Two limit switches sit side by side on a flat pad of a water cannon's swivel, where road grit, a hose and stray hands can reach their levers and terminals, and each of the product's two swivels needs a guard over them, 1,600 a year. From the pair's centreline and the level of the worm axis, the 10.3 mm thick bodies reach 16.2 mm to each side and from -28.3 to -0.5 mm in height, the terminals rise to 8.5, and the levers bow out to 22.6 mm at the sides and hang out below, where they must stay free to be struck. M3 screws pass through the switches into the pad at 13.35 mm each side, height -3.3, and at 3.05 mm each side, height -25.5.

The guard carries no load but lives in salt and grit, so it is 1 mm 304 sheet, laser cut and bent twice into a channel. That needs no forming tool of its own.

It is 48 mm wide outside and 46 inside, which leaves 0.4 mm beside each lever's bow. The web lies flat on the switches, and the same four M3 screws clamp cover and switches through 3.4 mm holes. The sides reach 10 mm back from the web's inner face, so they stop 0.3 mm short of the pad and don't keep the web off the switches.

In height it runs from -30 to 12.5 mm. That covers the bodies and leaves 4 mm above the terminals. Both ends stay open: the wires enter at the top and the levers stand out at the bottom. The free corners of the sides are rounded to 3 mm for the fitter's hands.

The model, in FreeCAD:

```python
"""Switch cover. x runs across from the pair's centreline, y is the height from the worm axis (the constants named Z), and z points away from the pad, from the switches' outer faces."""

import FreeCAD as App
import Part
from FreeCAD import Vector

CLEAR = {3: 3.4, 4: 4.5, 5: 5.5, 6: 6.6, 8: 9}
SWITCH_Y, SWITCH_Z, SWITCH_HOLES = 8.2, -14.4, (22.2, 10.3)
COVER_W, COVER_Z0, COVER_Z1, COVER_DEPTH, COVER_T, COVER_R = 48, -30, 12.5, 11, 1, 3
SWITCH_SCREWS = [(s * (SWITCH_Y + k * SWITCH_HOLES[1] / 2), SWITCH_Z + k * SWITCH_HOLES[0] / 2) for k in (1, -1) for s in (1, -1)]


def rounded_block(half_width, top, radius):
    """A block over the cover's full height, from its open side up to top, with its two long top edges rounded."""
    bottom = COVER_T - COVER_DEPTH
    block = Part.makeBox(2 * half_width, COVER_Z1 - COVER_Z0, top - bottom, Vector(-half_width, COVER_Z0, bottom))
    edges = [e for e in block.Edges if abs(e.CenterOfMass.z - top) < 1e-4 and abs(abs(e.CenterOfMass.x) - half_width) < 1e-4]
    return block.makeFillet(radius, edges)


half, t = COVER_W / 2, COVER_T
cover = rounded_block(half, t, 2 * t).cut(rounded_block(half - t, 0, t))

# the free corners of the two side walls
corners = [e for e in cover.Edges if abs(e.CenterOfMass.z - (t - COVER_DEPTH)) < 1e-4 and e.BoundBox.YLength < 0.01]
cover = cover.makeFillet(COVER_R, corners)

holes = [Part.makeCylinder(CLEAR[3] / 2, 3 * t, Vector(x, y, -t)) for x, y in SWITCH_SCREWS]
cover = cover.cut(holes)

result = cover
Part.show(result)
```
